The head of a workshop press is two plates with 142.7 mm between them, and one cover design, 3,000 a year, must close the top and end of that gap at both the tank's and the pump's end, against dirt and damp. Measured out from the press's centre and down from the plates' top edge, their outline is level to 272 mm, falls to 45 mm down at 306 mm and 55 mm down at 350 mm, and then follows the uprights' outer edges; 5.6 mm holes wait in front and rear at 118 out, 8 down, and at 341 out, 166 down, the lower ones also through uprights 130 mm apart inside. The filler cap reaches 105 mm out and stays uncovered, a tank nut on the midline rises to 4.5 mm below the top edge, and the pump's relief screw, 24 mm off the midline and 152 mm down, ends 341.5 mm out.

One shape for both ends makes 3,000 covers a year from a single mould, so I injection mould it in ABS, which doesn't rust. The cover is the same front and rear, so it fits the other end when turned half round.

It is a bent strip with 3 mm walls, 142.2 mm wide, 0.25 mm clear of each head plate. It starts 110 mm out, 5 mm past the filler cap, and its underside passes 1.5 mm above the tank nut. Two inside ribs stiffen it. They lie 28 mm off the midline, beside the nut, and are 6 mm high, which leaves 2.5 mm to the relief screw.

Four lugs with 3.7 mm pilot holes take 4.8 mm tapping screws. The lower pair is set in to fit between the uprights.

The mould opens along the diagonal between top and end wall, so both walls come free. Four slides form the lugs. Three chevrons stand 0.7 mm proud on the end wall.

The part in CadQuery (millimetres):

```python
"""Head cover. Moulded along the diagonal between its top and its end wall.

Its origin lies on the midline, 350 mm out from the press's centre and level with the plates' top edge; x points outward and z up.
The press's own heights, such as HEAD_Z1, count from the floor.
"""

import math
import cadquery as cq

PX = (1, 0, 0)
PZ = (0, 0, 1)
SIDES = (-1, 1)
DRAFT = math.tan(math.radians(1))
MEDIUM = 6.35
MOULD_R = 0.75  # inside corners of mouldings
OPENING = 540
LEG_W = 80
LEG_GAP = 130
HALF_W = OPENING / 2 + LEG_W
LEG_IN = LEG_GAP / 2
LEG_OUT = LEG_IN + MEDIUM
HEAD_Z0 = 1560
HEAD_Z1 = 1792
HEAD_EDGE = [(OPENING / 2, HEAD_Z0), (277, 1578), (HALF_W, 1588), (HALF_W, 1737), (306, 1747), (272, HEAD_Z1)]
COVER_SCREWS = [(118, 1784), (341, 1626)]
COVER_WALL, COVER_PLAY = 3, 0.25
COVER_HALF = LEG_OUT - COVER_PLAY
COVER_X0, COVER_Z0, COVER_EDGE_R, COVER_VALLEY_R = 110, 1617, 4, 5
COVER_LUG, COVER_LUG_R, COVER_PILOT, COVER_SLOT = 10, 4.4, 3.7, 2.4
COVER_RIB_Y, COVER_RIB_T, COVER_RIB_TIP, COVER_RIB_H = 28, 1.8, 1.4, 6
COVER_SLIDE_L, COVER_NOSE = 18, 1.5
COVER_OUTSIDE = [(COVER_X0, HEAD_Z1), (275, HEAD_Z1), (308, 1749.5), (HALF_W + COVER_WALL, 1739.5), (HALF_W + COVER_WALL, COVER_Z0)]
COVER_INSIDE = [(COVER_X0, HEAD_Z1 - COVER_WALL), (273.5, HEAD_Z1 - COVER_WALL), (306.5, 1747), HEAD_EDGE[3], (HALF_W, COVER_Z0)]
COVER_LUGS = [((x - HALF_W, s * (y - COVER_PLAY), z - HEAD_Z1), way, s) for (x, z), y, way in zip(COVER_SCREWS, (LEG_OUT, LEG_IN), (PZ, PX)) for s in SIDES]
CHEVRON_Z, CHEVRON_PITCH, CHEVRON_COUNT, CHEVRON_PROUD = 1711, 22, 3, 0.7
CHEVRON_EDGE = [(0, -12), (23, -26), (23, -21), (0, 0)]  # from its point


def front_view(x, z, y=0):
    """A workplane that reads in the press's x and z, for a piece whose origin lies at x, z."""
    return cq.Workplane("XZ", origin=(-x, y, -z))


def both_sides(edge):
    """The corners of a symmetric outline from those of its right side, bottom to top."""
    return [*edge, *((-u, v) for u, v in reversed(edge) if u)]


def outline(corners):
    """A sketch of a polygon."""
    return cq.Sketch().polygon([*corners, corners[0]])


def corner_at(sketch, place):
    return sketch.reset().vertices(cq.selectors.NearestToPointSelector((*place, 0)))


def rounded(sketch, places, radius):
    """The sketch with its corners at these places rounded."""
    for place in places:
        sketch = corner_at(sketch, place).fillet(radius)
    return sketch.reset()


def lug_end(at, side):
    """The plane of a boss's inner end, which leans by the core's draft."""
    x, y, z = at
    return cq.Plane(origin=(x, y - side * COVER_LUG, z), normal=(DRAFT, side, DRAFT))


def cover_lug(at, way, side):
    """A loop for a tapping screw, whose two legs run that way to the wall; a slide forms it from the cover's side."""
    x, y, z = at
    wall, length = -COVER_WALL - z if way == PZ else -x, COVER_LUG + 0.5
    lug = cq.Workplane(cq.Plane((x, y - side * length, z), way, (0, side, 0)))
    for rise in (0, length):
        lean = 0.6 * DRAFT * rise
        r = COVER_LUG_R - lean
        lug = (
            lug.workplane(offset=rise)
            .moveTo(0, -r)
            .lineTo(wall + 1, -r)
            .lineTo(wall + 1, r)
            .lineTo(0, r)
            .threePointArc((-r, 0), (0, -r))
            .close()
        )
    lug = lug.loft(ruled=True)
    outer_end = cq.Plane(at, way, (0, -side, 0))
    pilot = cq.Workplane(outer_end).circle(COVER_PILOT / 2 + lean).extrude(length, taper=0.6)
    reach = wall - COVER_SLOT / 2 - 0.3
    slot = (
        cq.Workplane(outer_end)
        .center(reach / 2, 0)
        .slot2D(reach + COVER_SLOT, COVER_SLOT)
        .extrude(length, taper=0.6)
    )
    beyond = cq.Workplane(lug_end(at, side)).rect(40, 40).extrude(-5)
    return lug.cut(pilot).cut(slot).cut(beyond)


root = (COVER_RIB_T / 2, 0)

skin = outline([*COVER_INSIDE, *reversed(COVER_OUTSIDE)])
skin = rounded(skin, COVER_OUTSIDE[2:3], COVER_VALLEY_R)
skin = rounded(skin, COVER_OUTSIDE[1::2], COVER_EDGE_R)
skin = rounded(skin, COVER_INSIDE[1::2], COVER_EDGE_R - COVER_WALL)
skin = corner_at(skin, COVER_OUTSIDE[0]).chamfer(COVER_NOSE).reset()
cover = front_view(HALF_W, HEAD_Z1).placeSketch(skin).extrude(COVER_HALF, both=True)

rib = outline(both_sides([(COVER_RIB_TIP / 2, -COVER_RIB_H), root, (COVER_RIB_T, 0), (COVER_RIB_T, 1)]))
rib = rounded(rib, both_sides([root]), MOULD_R)
for s in SIDES:  # ribs
    path = front_view(HALF_W, HEAD_Z1, s * COVER_RIB_Y).polyline(COVER_INSIDE)
    cover = cover.union(
        cq.Workplane("YZ", origin=(COVER_X0 - HALF_W, s * COVER_RIB_Y, -COVER_WALL))
        .placeSketch(rib)
        .sweep(path, transition="right")
    )

for s in SIDES:  # draft for the slides
    cover = cover.cut(
        cq.Workplane("XY", origin=(0, 0, COVER_Z0 - HEAD_Z1))
        .polyline([(0, s * (COVER_HALF - COVER_SLIDE_L)), (DRAFT * COVER_SLIDE_L, s * COVER_HALF), (0, s * COVER_HALF)])
        .close()
        .extrude(2 * COVER_SLIDE_L)
    )
    cover = cover.cut(
        cq.Workplane("YZ", origin=(COVER_X0 - HALF_W, 0, -COVER_WALL))
        .polyline([(s * (COVER_HALF - COVER_SLIDE_L), 0), (s * COVER_HALF, DRAFT * COVER_SLIDE_L), (s * COVER_HALF, 0)])
        .close()
        .extrude(2 * COVER_SLIDE_L)
    )

for place in COVER_LUGS:
    cover = cover.union(cover_lug(*place))

for i in range(CHEVRON_COUNT):
    z = CHEVRON_Z - i * CHEVRON_PITCH - HEAD_Z1
    foot = cq.Wire.makePolygon([cq.Vector(COVER_WALL, u, z + v) for u, v in both_sides(CHEVRON_EDGE)], close=True)
    top = foot.offset2D(-CHEVRON_PROUD * math.tan(math.radians(48)), "intersection")[0]
    top = top.translate(cq.Vector(CHEVRON_PROUD, 0, 0))
    cover = cover.union(cq.Workplane(obj=cq.Solid.makeLoft([foot, top], True)))

result = cover
```
